This is the fixed side of a robot cell's control cabinet, around its door. Taking the front seam as x = 0 and the foot frame as z = 0, the roof sheet's inner faces bound it at x = 701 and z = 1,013, with a 45° slope between (701, 774) and (462, 1,013); the door covers x 113 to 665 and z 52 to 978, its upper rear corner cut off by 234 mm each way. Two hinges have M4 screws at x = 95.5, z = 143, 171, 779 and 807, and M5 screws hold the foot at x = 26, 353 and 678, z = 10. A folded frame is welded behind the opening, hands reach through it for service, and 200 are made a year.

The panel is held by the roof, the foot frame and the folded frame behind the opening, so it can stay flat. One laser cut in 2 mm DC01 makes outline, opening and holes together, with no bend to shift the hinges against the door.

The opening follows the door at 3 mm all round, its cut corner included, which leaves room for paint and for hanging the door. Around it remain strips of 110 mm at the front, where the hinges sit, 49 mm at the foot for the screws, 33 mm at the rear and 32 mm at the top. The narrow strips would be limp alone, but the frame behind stiffens them.

The two corners at the slope are rounded by 4 mm, to lie inside its bends. The lower rear corner is rounded alike, though no bend needs it there. Cut edges are broken by 0.3 mm with a flap disc, because a fitter's forearms rest on them.

The part in FreeCAD (millimetres):

```python
"""Door frame."""

import math
import FreeCAD as App
import Part
from FreeCAD import Vector

BASE_H = 150
REAR = 820
CABINET_TOP = 1170
SLOPE = 240
SHEET = 2
EDGE_BREAK = 0.3
SEAMS = (-110, 117)
LUG_Z = 10
LUG_X = (-266, -128, -86, 143, 470, 795)
PLINTH_T = 5
SILL_Z = BASE_H + PLINTH_T
DOOR_X = (230, 782)
DOOR_Z = (207, 1133)
DOOR_CUT = 234
DOOR_GAP = 3
HINGE_Z = (312, 948)
CLEARANCE = {4: 4.5, 5: 5.5}


def both(v):
    return (-v, v)


def plate(points):
    points = [Vector(x, y, 0) for x, y in points]
    return Part.Face(Part.makePolygon(points + points[:1])).extrude(Vector(0, 0, -SHEET))


def break_edges(piece, t, size):
    """Both edges of each cut face of a sheet that is t thick."""
    return piece.makeChamfer(size, [e for e in piece.Edges if abs(e.CenterOfMass.z + t / 2) > t / 4])


HINGE_X = DOOR_X[0] - DOOR_GAP / 2


def through(spots, m):
    """Holes through a panel whose outer face is at z = 0."""
    return [Part.makeCylinder(CLEARANCE[m] / 2, SHEET + 1, Vector(x, y, -SHEET - 0.5)) for x, y in spots]


def sill_holes(xs):
    return through([(x, SILL_Z + LUG_Z) for x in xs], m=5)


def door_outline(grow=0):
    (x0, x1), (z0, z1), lean = DOOR_X, DOOR_Z, grow * math.tan(math.pi / 8)
    return [(x0 - grow, z0 - grow), (x1 + grow, z0 - grow), (x1 + grow, z1 - DOOR_CUT + lean), (x1 - DOOR_CUT + lean, z1 + grow), (x0 - grow, z1 + grow)]


def hinge_spots(way):
    return [(HINGE_X + way * 16, z + dz) for z in HINGE_Z for dz in both(14)]


def side_panel_holes():
    return sill_holes(LUG_X[3:]) + through(hinge_spots(-1), m=4)


def make_side_panel(edge=EDGE_BREAK):
    """Flat, its face at z = 0; it stands under the roof's three faces.
    Height runs along y here: the front seam is at x = 117 and the top of the foot frame at y = 155."""
    lean, top, back = SHEET * math.tan(math.pi / 8), CABINET_TOP - SHEET, REAR - SHEET
    panel = plate([(SEAMS[1], SILL_Z), (back, SILL_Z), (back, CABINET_TOP - SLOPE - lean), (REAR - SLOPE - lean, top), (SEAMS[1], top)])
    corners = [e for e in panel.Edges if abs(e.CenterOfMass.z + SHEET / 2) < 0.01 and e.CenterOfMass.x > SEAMS[1] + 1]
    panel = panel.makeFillet(2 * SHEET, corners)
    panel = panel.cut(plate(door_outline(DOOR_GAP)))
    panel = break_edges(panel, SHEET, edge)
    return panel.cut(side_panel_holes())


result = make_side_panel()
Part.show(result)
```
